This lid closes a toy robot's gear tray, holds the motor upright on top and steadies three shafts. The tray's rim measures about 37 x 36 mm. With the upright output shaft as origin, the motor's axis is at (-1.5, 11.5), and two fixed 2 mm gear pins are at (-11.5, 11.5) and (-11.5, 0), in mm. The rim is centred on (-5.75, 5.25), and two bosses level with it, at (8.8, -8.8) and (-20.3, 19.3), take 2.3 mm tapping screws. Both pins end level with the rim. The gears on them have their top faces 2.3 and 5.3 mm below it. The output shaft is 2 mm thick here and ends 3 mm above the rim. The motor's can is 20.1 mm across, 15.1 mm over its flats and 25 mm long. Its rear cap is 0.5 mm smaller all round, and it arrives with a pinion 6.3 mm across on its shaft. It must hold in a fall of 850 mm. 100,000 a year.

One piece does it all, so the centre distances between motor, pins and shaft come from one mould. Acetal suits both the running bearing and the snap hooks.

The plate is 1.5 mm thick. Two posts reach down to 0.2 mm above the gears and hold the pin ends in blind sockets of 2.02 mm; they also keep the gears from climbing. A third post makes the output shaft's bearing 3 mm long, with a 2.2 mm bore. A hole of 6.7 mm lets the motor go in with its pinion already on.

A cradle 12 mm high stops the can from turning. Two hooks, 5 mm wide, run up its flats and catch the rear cap by 0.6 mm. The steel that reaches up through the plate to form the barbs trims their inner faces, and leaves them about 1.45 mm thick. They bend 1.1 mm over about 13 mm, and that is roughly 1.4% strain. Windows in the plate under the barbs let the mould form them without slides. Two small screws hold the lid to the tray.

The part in CadQuery (millimetres):

```python
"""Gear lid, where it stands in the robot: the output shaft's axis is at x = 0, y = -8.5, and the tray's rim at z = 55."""

import math
import cadquery as cq

PIN_DRAFT = math.tan(math.radians(0.6))  # on bosses and in bores
SWIVEL_Y = -8.5
SHAFT_D = 2
RUN_D = 2.2
MODULE = 0.5
PINION = 10
FIRST_TEETH = 30
SECOND_TEETH = 36
OUTPUT_TEETH = 36
SECOND_AT = (-MODULE * (PINION + OUTPUT_TEETH) / 2, SWIVEL_Y)
FIRST_AT = (SECOND_AT[0], SWIVEL_Y + MODULE * (PINION + SECOND_TEETH) / 2)
MOTOR_AT = (FIRST_AT[0] + MODULE * (PINION + FIRST_TEETH) / 2, FIRST_AT[1])
TRAY_X = (-24, 12.5)
TRAY_Y = (-21, 14.5)
LID_Z = 55
HOOK_W, HOOK_BARB, HOOK_PLAY = 5, 1.1, 0.25  # the barb passes the can and catches 0.6 of its end cap
LID_SCREWS = [(8.8, -17.3), (-20.3, 10.8)]
SECOND_Z = 47.2
FIRST_Z = 50.2
FACE_W = 2.5
MOTOR_SIZE = (20.1, 15.1, 25)
MOTOR_Z = LID_Z + 1.5
PINION_WAY = 6.7


def turned(profile, at):
    """A profile of (r, z) turned about the vertical axis through a point."""
    return cq.Workplane("XZ", origin=(*at, 0)).polyline(profile).close().revolve(360, (0, 0, 0), (0, 1, 0))


def post(at, start, end, d, draft=PIN_DRAFT):
    """A round boss: d across at start, growing toward end by its draft."""
    far = d / 2 + draft * abs(end - start)
    return turned([(0, start), (d / 2, start), (far, end), (0, end)], at)


def bore(d, z0, z1, at):
    """A hole with a lead-in at each end."""
    r = d / 2
    return turned([(0, z0), (r + 0.25, z0), (r, z0 + 0.3), (r, z1 - 0.3), (r + 0.25, z1), (0, z1)], at)


def socket(d, mouth, floor, at):
    """A blind hole, d across at its floor, with draft and a lead-in."""
    r = d / 2 + PIN_DRAFT * abs(floor - mouth)
    return turned([(0, mouth), (r + 0.25, mouth), (r, mouth + math.copysign(0.3, floor - mouth)), (d / 2, floor), (0, floor)], at)


def frame(grow):
    """The tray's outline, grown all round."""
    return (
        cq.Sketch()
        .rect(TRAY_X[1] - TRAY_X[0] + 2 * grow, TRAY_Y[1] - TRAY_Y[0] + 2 * grow)
        .vertices()
        .fillet(4.5 + grow)
    )


def can(plane, grow):
    """The section of a size 130 motor."""
    r, h = MOTOR_SIZE[0] / 2 + grow, MOTOR_SIZE[1] / 2 + grow
    x = math.sqrt(r**2 - h**2)
    return (
        plane.moveTo(-x, -h)
        .lineTo(x, -h)
        .threePointArc((r, 0), (x, h))
        .lineTo(-x, h)
        .threePointArc((-r, 0), (-x, -h))
        .close()
    )


def drafted_can(start, end, height):
    """The motor's section from one growth at the lid's top face to another at a height above it."""
    base = can(cq.Workplane("XY", origin=(*MOTOR_AT, MOTOR_Z)), start)
    return can(base.workplane(offset=height), end).loft(ruled=True)


def hook_windows():
    """The ways by which the mould reaches under the barbs of the motor's hooks."""
    (x, y), flat, top = MOTOR_AT, MOTOR_SIZE[1] / 2 + 0.1, MOTOR_Z + MOTOR_SIZE[2] + HOOK_PLAY
    height = top - (LID_Z - 1)
    grow = PIN_DRAFT * height
    return (
        cq.Workplane("XY", origin=(x, y + flat - 1.3, LID_Z - 1))
        .rect(HOOK_W + 0.2 + 2 * grow, 2.6 + 2 * grow)
        .workplane(offset=height)
        .rect(HOOK_W + 0.2, 2.6)
        .loft(ruled=True)
        .mirror("XZ", (0, y, 0), union=True)
    )


shaft, flat, top = (0, SWIVEL_Y), MOTOR_SIZE[1] / 2, MOTOR_SIZE[2] + HOOK_PLAY
hook = [(flat, 11), (flat + 1.7, 11), (flat + 1.5, top + 2.2), (flat + 0.4, top + 2.2), (flat - HOOK_BARB, top + 0.4), (flat - HOOK_BARB, top), (flat, top)]
hooks = (
    cq.Workplane("YZ", origin=(*MOTOR_AT, MOTOR_Z))
    .polyline(hook)
    .close()
    .extrude(HOOK_W / 2, both=True)
    .mirror("XZ", (0, MOTOR_AT[1], 0), union=True)
)
gears = ((FIRST_AT, FIRST_Z), (SECOND_AT, SECOND_Z))
plate = MOTOR_Z - LID_Z

lid = (
    cq.Workplane("XY", origin=(sum(TRAY_X) / 2, sum(TRAY_Y) / 2, LID_Z))
    .placeSketch(frame(0.2 + PIN_DRAFT * plate), frame(0.2).moved(cq.Location((0, 0, plate))))
    .loft(ruled=True)
)
lid = lid.union(drafted_can(1.7, 1.7 - 12 * PIN_DRAFT, 12))  # cradle
for at, z in gears:
    lid = lid.union(post(at, z + FACE_W + 0.2, MOTOR_Z - 0.5, 4.2))
lid = lid.union(post(shaft, LID_Z - 1.5, MOTOR_Z - 0.5, 4.6))
lid = lid.cut(drafted_can(0.05, 0.05 + 13 * PIN_DRAFT, 13))
lid = lid.union(hooks).cut(hook_windows())
for at, z in gears:
    lid = lid.cut(socket(SHAFT_D + 0.02, z + FACE_W + 0.2, LID_Z + 0.4, at))
lid = lid.cut(bore(RUN_D, LID_Z - 1.5, MOTOR_Z, shaft)).cut(bore(PINION_WAY, LID_Z, MOTOR_Z, MOTOR_AT))
lid = lid.cut(cq.Workplane("XY", origin=(0, 0, LID_Z)).pushPoints(LID_SCREWS).circle(2.6 / 2).extrude(plate))

result = lid
```
